Design the link between a gear motor's plastic shaft and a robot wheel, without rotary lash. Distances run outward from the shaft's end. The shaft is 5.4 mm across, 3.7 mm over two flats and 9 mm long. Round its root is a fixed plate with a 13 mm hole, outer face at -7.5 mm. The wheel's socket begins at +6.5 mm and is 5.5 mm deep: 6.7 mm across and 5.2 mm over flats at its far end, widening toward the motor at 0.6° a side. A 2.2 mm screw runs through the middle into the shaft and holds the wheel on. The motor stalls at 0.08 N m, and the wheel presses with 9.7 N at +12 mm. Volume is 120,000 a year, for a cheap kit that beginners push together by hand.

Two flatted fits in series would rattle if they were loose, and couldn't be pushed together by hand if they were tight all over. So both have clearance, and six small crush ribs at each end, 0.1 mm tight across, take it up. At stall two ribs 2.9 mm apart share the torque: 80 / 2.9 = 28 N each. Ramps at the ribs' tips let them start easily.

The piece is moulded in ABS. Its sleeve grips 8 mm of the 9 mm shaft, whose end bears on the bore's floor. The sleeve is 9 mm across at the motor end, so it turns with 2 mm to spare in the plate's hole, and its wall is still about 1.6 mm beside the rounds of the shaft.

A solid 6.5 mm length bridges to the wheel. The spigot is 5 mm long in a 5.5 mm socket, so the shoulder seats first. A 2.6 mm hole clears the screw.

The part in CadQuery (millimetres):

```python
"""Coupling. The shoulder that bears on the wheel is z = 0; the sleeve points to +z."""

import math
import cadquery as cq

WHEEL_X = 67.5  # from the robot's middle to the wheel's middle
SHEET = 1.5
FLANGE_X = 48  # outer face
END_PLAY = 0.5  # left between the spigot's end and the socket's far end
LEAD_IN = 0.3
DRAFT, FIT_DRAFT = 1, 0.6
INNER_FLOOR = 5.5
SCREW_CLEAR_D = 2.6
SOCKET = (6.7, 5.2)  # diameter and across flats at its narrow end: takes the coupling
SLIP = 0.2  # the slip fit between two mouldings
CASE_T = 18.8
SHAFT_D, SHAFT_FLATS, SHAFT_OUT = 5.4, 3.7, 9
COUPLING_D = 9
COUPLING_GRIP, SHAFT_SLIP = 8, 0.15  # on the TT shaft
COUPLING_GROOVE = (1.8, 5)  # width and span of the two grooves in its flats
MOTOR_X = FLANGE_X - SHEET - CASE_T / 2
SHAFT_END = CASE_T / 2 + SHAFT_OUT
COUPLING_WEB = WHEEL_X - INNER_FLOOR - MOTOR_X - SHAFT_END
COUPLING_SPIGOT = INNER_FLOOR - END_PLAY
CRUSH, RIB_R, RIB_X, RIB_LEAD = 0.1, 0.5, 1.45, 1.2  # interference across two ribs; their radius, place on a flat and ramp
SIGNS = [(1, 1), (-1, 1), (-1, -1), (1, -1)]


def lean(height, angle=DRAFT):
    return height * math.tan(math.radians(angle))


def turned(*points):
    """A solid of revolution about z from (radius, z) corners."""
    return cq.Workplane("XZ").polyline(points).close().revolve(360, (0, 0, 0), (0, 1, 0))


def flatted_taper(d, flats, length):
    """A flatted round that rises from z = 0 and grows by the draft of a moulded fit."""
    growth = lean(length, FIT_DRAFT)
    between_flats = (
        cq.Workplane("YZ")
        .polyline([(-flats / 2, 0), (flats / 2, 0), (flats / 2 + growth, length), (-flats / 2 - growth, length)])
        .close()
        .extrude(d, both=True)
    )
    return turned((0, 0), (d / 2, 0), (d / 2 + growth, length), (0, length)).intersect(between_flats)


def oblong(x, y, width, length):
    return [(x + sx * width / 2, y + sy * length / 2) for sx, sy in SIGNS]


def crush_ribs(d, flats, length, way, draft=0):
    """Two ribs for each flat of a flatted fit and one for each round, from z = 0 up to their ramps. way: 1 in a bore, -1 on a spigot."""
    back = way * (RIB_R - CRUSH / 2)
    rib = turned((0, 0), (RIB_R, 0), (RIB_R - lean(length - RIB_LEAD, draft), length - RIB_LEAD), (RIB_R / 3, length), (0, length)).val()
    return (
        cq.Workplane("XY")
        .pushPoints([*oblong(0, 0, 2 * RIB_X, flats + 2 * back), (d / 2 + back, 0), (-d / 2 - back, 0)])
        .eachpoint(lambda loc: rib.moved(loc))
        .combine()
    )


def coupling_bore():
    """Grips the TT shaft, 5.4 with flats of 3.7, whose end bears on the floor."""
    mouth, mouth_r = COUPLING_WEB + COUPLING_GRIP, SHAFT_D / 2 + SHAFT_SLIP + LEAD_IN
    groove_floor = [size - 2 * lean(COUPLING_GRIP) for size in COUPLING_GROOVE]
    grooves = (
        cq.Workplane("XY", origin=(0, 0, COUPLING_WEB))
        .rect(*groove_floor)
        .workplane(offset=COUPLING_GRIP)
        .rect(*COUPLING_GROOVE)
        .loft()
    )
    grip = flatted_taper(SHAFT_D + SHAFT_SLIP, SHAFT_FLATS + SHAFT_SLIP, COUPLING_GRIP)
    ribs = crush_ribs(SHAFT_D, SHAFT_FLATS, COUPLING_GRIP - RIB_LEAD / 2, 1)
    funnel = turned((0, mouth - mouth_r + SHAFT_FLATS / 2), (SHAFT_FLATS / 2, mouth - mouth_r + SHAFT_FLATS / 2), (mouth_r, mouth), (0, mouth))
    return (
        grooves
        .union(grip.translate((0, 0, COUPLING_WEB)))
        .cut(ribs.translate((0, 0, COUPLING_WEB)))
        .union(funnel)
    )


length, socket_mouth = COUPLING_WEB + COUPLING_GRIP, [size + 2 * lean(INNER_FLOOR, FIT_DRAFT) for size in SOCKET]
spigot = (
    flatted_taper(SOCKET[0] - SLIP, SOCKET[1] - SLIP, COUPLING_SPIGOT)
    .translate((0, 0, -COUPLING_SPIGOT))
    .faces("<Z")
    .edges()
    .chamfer(LEAD_IN)
)
spigot_ribs = crush_ribs(*socket_mouth, COUPLING_SPIGOT - LEAD_IN / 2, -1, FIT_DRAFT).rotate((0, 0, 0), (1, 0, 0), 180)  # they follow the socket's draft
sleeve = turned((0, 0), (COUPLING_D / 2 + lean(length, FIT_DRAFT), 0), (COUPLING_D / 2, length), (0, length))
screw_hole = turned(
    (0, -COUPLING_SPIGOT),
    (SCREW_CLEAR_D / 2 + lean(COUPLING_SPIGOT + COUPLING_WEB), -COUPLING_SPIGOT),
    (SCREW_CLEAR_D / 2, COUPLING_WEB),
    (0, COUPLING_WEB),
)

result = (
    spigot
    .union(spigot_ribs)
    .union(sleeve)
    .faces(">Z")
    .edges()
    .fillet(LEAD_IN)
    .cut(coupling_bore())
    .cut(screw_hole)
)
```
